Users of a robot arm add their own hoses and leads, and need somewhere to tie them behind the elbow. Positions are (back, up) in millimetres from the elbow axis. The casting offers a flat upright face with two M6 threads at (36, 88) and (72, 66); behind that, its top is level at 50 mm up. The tied lines should be held between 100 and 200 mm back, clear of the casting. Allow for a 100 N sideways pull at the far end. The lines move a little with every cycle, so nothing may chafe them. The robot works in brass dust. 500 are needed a year.

A flat plate does this, so I laser-cut it from 6 mm 5052-H32 aluminium. It reaches from the two M6 screws to 209 mm back, with its lower edge at 54 mm, 4 mm above the casting.

A large window lets hoses pass through, and a slot of 92 × 7 mm below it takes straps at any spacing. The bands round them are about 10 mm wide.

The worst section behind the screws is at the window's highest corner, 136 mm back. There 100 N × 73 mm = 7.3 N m bends about 30 mm of remaining width: 7,300 / (30 × 6² / 6) = 41 MPa, low for this alloy.

From 86 mm back the upper outline is rounded with 40 mm radii, and the window's corners with 7 mm, so hoses in the window or over the top don't lie over a point. Tumbling takes the sharpness off the cut edges before painting.

Those radii lie in the plate's plane, and a hose that crosses the bare plate would move on nearly square edges, with brass dust in between. So after painting, soft rubber edging for 6 mm plate is glued round the window and along the upper and rear edges. It reaches at most 5 mm over the plate, because the band between the window and the upper edge narrows to about 10 mm and carries edging on both sides. The slot then stays open too. At the window's corners the edging's legs are slit, so that it follows the 7 mm radii without buckling.

The part in build123d (millimetres):

```python
"""Cable guide."""

from collections import namedtuple
from build123d import *

def facing(origin, normal, x):
    """A frame at origin whose z is normal."""
    return Location(Plane(origin, x, normal))


def up(z):
    return Pos(0, 0, z)


def left(v):
    """The face v to the motor side of a link's middle plane; its x and y are the link's x and z."""
    return facing((0, -v, 0), (0, -1, 0), (1, 0, 0))


HERE = Location()
FLIP = Rot(180, 0, 0)
PITCH = {3: 0.5, 4: 0.7, 5: 0.8, 6: 1, 8: 1.25, 10: 1.5, 12: 1.75, 16: 2}
CLEARANCE = {3: 3.4, 4: 4.5, 5: 5.5, 6: 6.6, 8: 9, 10: 11, 12: 13.5, 16: 18}
CAP_HEAD = {3: 5.5, 4: 7, 5: 8.5, 6: 10, 8: 13, 10: 16, 12: 18, 16: 24}  # ISO 4762
LEAD_IN = 0.5
Bolts = namedtuple("Bolts", "at spots d length grip sink", defaults=(0,))
Holes = namedtuple("Holes", "at spots d depth thread kind fine", defaults=(0, "drill", 0))


def pitch_of(holes):
    return holes.fine or PITCH.get(holes.d, 0)


def cleared(b, frame=HERE, from_joint=False):
    if from_joint:
        return [Holes(frame * b.at * FLIP, flipped(b.spots), CLEARANCE[b.d], b.grip)]
    top = frame * b.at * up(b.grip + b.sink)
    return [Holes(top, b.spots, CAP_HEAD[b.d] + 1, b.sink, 0, "flat")] * bool(b.sink) + [Holes(top * up(-b.sink), b.spots, CLEARANCE[b.d], b.grip)]


def flipped(spots):
    """The spots as seen from the other face."""
    return [(x, -y) for x, y in spots]


GUIDE_T = 6
GUIDE_BOLTS = Bolts(left(0), ((36, 88), (72, 66)), 6, 16, GUIDE_T)


def broken(profile):
    """The corners of a profile; a third number breaks that corner with a chamfer."""
    points = []
    for k, corner in enumerate(profile):
        here = Vector(corner[:2])
        sides = [here + (Vector(other[:2]) - here).normalized() * corner[2] for other in (profile[k - 1], profile[(k + 1) % len(profile)])] if len(corner) > 2 else [here]
        points += [(p.X, p.Y) for p in sides]
    return points


def turned(*profile):
    """A profile of (radius, z) revolved about z."""
    with BuildPart() as part:
        with BuildSketch(Plane.XZ):
            with BuildLine():
                Polyline(*broken(profile), close=True)
            make_face()
        revolve(axis=Axis.Z)
    return part.part


def pad(w, h, r, z0, z1, draft=0):
    """A rounded block, w by h at z0, that narrows toward z1."""
    with BuildPart() as part:
        with BuildSketch(Plane.XY.offset(z0)):
            RectangleRounded(w, h, r)
        extrude(amount=z1 - z0, taper=draft)
    return part.part


def cutters(cuts):
    """The solids that a list of machined features takes away."""
    solids = []
    for cut in cuts:
        if isinstance(cut, Holes):
            r, core = cut.d / 2, (cut.d - pitch_of(cut)) / 2
            step = [(r, -cut.thread), (core, -cut.thread), (core, -cut.depth)] if 0 < cut.thread < cut.depth else [(r, -cut.depth)]
            hole = turned((0, 0), (r, 0), *step, (0, -cut.depth))
            solids += [cut.at * Pos(x, y) * hole for x, y in cut.spots]
        elif cut.w > 2 * cut.r or cut.h > 2 * cut.r:
            solids.append(cut.at * pad(cut.w, cut.h, cut.r, 0, cut.height))
        else:
            r, i, h = cut.r, cut.island / 2, cut.height
            outer = [(r, h - LEAD_IN), (r + LEAD_IN, h)] if cut.fit and not i else [(r, h)]
            inner = [(i - LEAD_IN, h), (i, h - LEAD_IN)] if cut.fit and i else [(i, h)]
            solids.append(cut.at * turned((i, 0), (r, 0), *outer, *inner))
    return solids


def in_cover(b):
    """A row of screws in the guide's own frame: x back, y up, z away from the casting."""
    return b._replace(at=left(0).inverse() * b.at)


# After painting, soft rubber edging is glued round the window and along the upper and rear edges; it reaches at most 5 over the plate
with BuildPart() as guide:
    with BuildSketch() as outline:
        Polygon((34, 54), (208, 54), (209, 92), (186, 124), (140, 133), (86, 113), (30, 121), (16, 71), align=None)
        fillet(outline.vertices().filter_by_position(Axis.X, 80, 220).filter_by_position(Axis.Y, 80, 140), 40)
        with BuildSketch(mode=Mode.SUBTRACT) as window:
            Polygon((100, 80), (199, 78), (180, 113), (136, 121), align=None)
            fillet(window.vertices(), 7)
        with Locations((150, 66)):
            SlotOverall(92, 7, mode=Mode.SUBTRACT)
    extrude(amount=GUIDE_T)
    add(cutters(cleared(in_cover(GUIDE_BOLTS))), mode=Mode.SUBTRACT)

result = guide.part
```
